- Joins a drone's thin ABS cover to the hub plate, so that the cover comes off without tools and goes back in the same place.
- Datum: the fixing screw's axis at the plate's upper face. The plate is 2 mm thick.
- The cover's inner wall is 10 mm outboard of the axis at that level and leans inboard by 7° as it rises.
- A captive M3 thumb screw comes up through the plate. It reaches 10 mm above the datum, and only its last 4.5 mm is threaded.
- The plate has a 6.3 mm hole, 10 mm from the screw along the wall, to the left as one faces outboard.
- The cover weighs about 0.3 kg on four such fixings, so each carries under 2 N in flight.
- It is removed often, and the thread must last.
- 40 a year, for dry outdoor use.

Solvent cement works best between like plastics, so the lug is ABS too. It is printed, because it combines a leaning face, a peg and a stepped hole in one small piece.

The cemented face is 28 mm long and 10 mm high and leans 7° to match the wall.

A 6 mm peg drops into the plate's hole with 0.15 mm of play all round. It stays full size for 2.5 mm, a little more than the plate's thickness, then tapers to 1.5 mm at its tip. So it finds the hole and centres the cover before the screw arrives.

Printed threads would wear, so a brass M3 insert, 5 mm long, is pressed hot into a 4 mm hole from above. Its knurl must be 4.2 to 4.6 mm across, so that it bites and does not turn with the screw. The screw pulls it down onto a shoulder, not out of the plastic. Below it the hole is 3.4 mm, with a flared mouth for the screw. The lug prints peg upward, on its flat top.

The model, in FreeCAD:

```python
"""Canopy lug. The thumb screw comes up along z; the +x face leans with the skirt. The insert goes in from above, so that the screw draws it onto its shoulder."""

import math
import FreeCAD as App
import Part
from FreeCAD import Vector

M3_CLEAR = 3.4
CANOPY_DRAFT = 7
LUG_W = 28
LUG_H = 10
LUG_REACH = 10
LUG_BACK = 5
PEG_AT = 10
PEG_D = 6
PEG_TIP = 1.5
PEG_SHANK = 2.5
PEG_L = 7.5
INSERT_D, INSERT_L, LUG_MOUTH = 4, 5, 0.8
SLOPE = math.tan(math.radians(CANOPY_DRAFT))

y = -LUG_W / 2
profile = Part.makePolygon([
    Vector(-LUG_BACK, y, 0),
    Vector(LUG_REACH, y, 0),
    Vector(LUG_REACH - LUG_H * SLOPE, y, LUG_H),
    Vector(-LUG_BACK, y, LUG_H),
    Vector(-LUG_BACK, y, 0),
])
lug = Part.Face(profile).extrude(Vector(0, LUG_W, 0))

shank = Part.makeCylinder(PEG_D / 2, PEG_SHANK, Vector(0, PEG_AT, -PEG_SHANK))
tip = Part.makeCone(PEG_TIP / 2, PEG_D / 2, PEG_L - PEG_SHANK, Vector(0, PEG_AT, -PEG_L))
lug = lug.multiFuse([shank, tip])

r, shoulder = M3_CLEAR / 2, LUG_H - INSERT_L
mouth = Part.makeCone(r + LUG_MOUTH, r, LUG_MOUTH)
hole = Part.makeCylinder(r, shoulder - LUG_MOUTH, Vector(0, 0, LUG_MOUTH))
pocket = Part.makeCylinder(INSERT_D / 2, INSERT_L, Vector(0, 0, shoulder))
lug = lug.cut(mouth.multiFuse([hole, pocket]))

result = lug.removeSplitter()
Part.show(result)
```
